Disposable tips for 1 to 10 µL are wedged airtight on a pipette's nozzle, which comes off by hand so that a wetted one can be replaced whole. Measured toward the tip from the end of the air tube that carries it, the tube has a 2.4 mm nose back to −2.5 mm, an M3 × 0.5 thread back to −9 and an O-ring of 0.8 mm cord in a 2.2 mm groove back to −10.3; the tip's rim should seat at 4.7, where its bore is 3.4 mm and narrows by 0.07 mm per mm, and an ejector sleeve slides outside, with a 4.0 mm lip that comes back to 1.2 and a bore of at least 5.4 mm behind 0.6. It also holds a porous splash plug, 1.4 mm across and 3 mm long, takes 8.5 N as a tip is seated, and is wiped with 70% ethanol or 10% bleach; 20,000 are needed a year.

The cone has the tip's own taper, so the two touch along their whole overlap. It is 3.06 mm across at its end and is meant to reach 5 mm into the tip. At the rim it then measures 3.41 mm against 3.40, a press of 0.01 mm. With a friction of 0.2, a tip seated with 8.5 N holds with about 8.5 × 0.165 / 0.235 = 6 N.

The press has to be that light for 8.5 N to seat the tip. In a polypropylene tip (1300 MPa) with a wall of about 0.8 mm, a press of 0.05 mm makes some 5.5 MPa over 51 mm², and takes 5.5 × 51 × 0.235 = 66 N. On a cone of 3.1 mm, which presses so hard, the tip would stop about 0.6 mm short, with its rim near 5.3 instead of 4.7. A press of 0.01 mm makes a fifth of that, 1.1 MPa, and takes 13 N for the full 5 mm; 8.5 N brings the rim to within 0.05 mm of 4.7.

The cone runs on for 8.6 mm, to 3.66 mm, and only then flares to the 5 mm body, so the sleeve's lip keeps at least 0.17 mm of room.

PVDF stands ethanol and bleach. I mould the cone whole in one cavity, because a parting line along it could leak; the thread is cut afterwards.

Behind the thread a 3.4 mm bore squeezes the O-ring by 25%. Its mouth opens to 3.8 mm, the ring's free size, so the ring enters uncut. The plug is pressed into a 1.34 mm bore, between the tube's end and a shoulder.

CAD program (build123d, mm):

```python
"""Nozzle. z runs toward the tip; the end of the air tube lies at z = 53.5."""

from build123d import *

SLEEVE_END = 56.7
TIP_GAP = 1.5
TIP_SEAT = 5
TIP_RIM = SLEEVE_END + TIP_GAP
NOZZLE_END = TIP_RIM + TIP_SEAT
CONE_D, CONE_TAPER, CONE_L = 3.06, 0.07, 8.6  # tip cone 10, a press of 0.01 at the tip's rim; at that length its flare lies inside the sleeve
TUBE_D = 3
TUBE_END = 53.5
TUBE_THREAD = (44.5, 51)
RING_BORE = 3.4
NOZZLE_BACK = 42.5
FILTER_D = 1.4
FILTER_END = TUBE_END + 3.3


def turned(*profile):
    """A solid of revolution about z from (radius, z) corners."""
    return Solid.revolve(Face(Wire.make_polygon([(r, 0, z) for r, z in profile])), 360, Axis.Z)


(start, end), seat, bore = TUBE_THREAD, FILTER_D / 2 - 0.03, RING_BORE / 2

result = turned((bore + 0.2, NOZZLE_BACK), (2.6, NOZZLE_BACK), (2.5, NOZZLE_END - CONE_L - 0.8), ((CONE_D + CONE_TAPER * CONE_L) / 2, NOZZLE_END - CONE_L),
              (CONE_D / 2, NOZZLE_END), (0.6, NOZZLE_END), (0.45, FILTER_END), (seat, FILTER_END), (seat, TUBE_END + 0.2), (1.25, TUBE_END - 0.15),
              (1.25, end), (TUBE_D / 2, end), (TUBE_D / 2, start), (bore, start), (bore, NOZZLE_BACK + 0.5))
```
